Needed: a plain bearing for slow pivots on a litter drone, 60 a year. It serves two lid hinges and one gate lever.

At each pivot an aluminium plate, 6.35 mm thick, has a 12 mm hole and turns on a fixed stainless pin of 8 mm. A fixed metal face stands 5 mm from one side of the plate. The bearing must keep the plate off that face, and must not creep out of its hole.

The worst load is about 750 N across the pin, from a gas spring that presses day and night. The lid swings 75 degrees by hand; the lever swings 60 degrees in 4 seconds, many times a day. There is salt spray, and nobody will grease it.

Without grease and in salt spray, a plastic bush is right between stainless steel and aluminium. Acetal runs dry, takes up little water and turns cleanly on a lathe.

The barrel is 12.09 mm in diameter, so it presses into the 12 mm hole with 0.09 mm of interference. At 6.4 mm it is as long as the plate is thick, and a 0.4 mm chamfer starts it. The bore is 8.2 mm, which leaves play on the 8 mm pin after the press fit has closed it a little.

A flange of 18 mm diameter and 4.4 mm thickness fills most of the 5 mm gap. It spaces the plate, and the fixed face beside it keeps the bush from walking out; 0.6 mm remains free.

On the barrel alone the steady 750 N makes 750 / (8 x 6.4) = 14.6 MPa, which acetal bears at this slow swing. The bore runs on through the flange, 10.8 mm in all, which eases it.

The part in build123d (millimetres):

```python
"""Pivot bush. Its flange lies beside the pivot's fixed face, so that it can't creep out."""

from build123d import *

BREAK = 0.4
BUSH_D, BUSH_PRESS, BUSH_BORE, BUSH_L, BUSH_COLLAR, BUSH_FLANGE = 12, 0.09, 8.2, 6.4, 18, 4.4
ON = (Align.CENTER, Align.CENTER, Align.MIN)
UNDER = (Align.CENTER, Align.CENTER, Align.MAX)


def level(builder, z):
    """The edges that lie at height z."""
    return [e for e in builder.edges() if all(abs((e @ t).Z - z) < 0.01 for t in (0, 0.5, 1))]


with BuildPart() as bush:
    Cylinder(BUSH_COLLAR / 2, BUSH_FLANGE, align=UNDER)
    Cylinder((BUSH_D + BUSH_PRESS) / 2, BUSH_L, align=ON)
    chamfer(level(bush, BUSH_L), BREAK)
    Hole(BUSH_BORE / 2)

result = bush.part
```
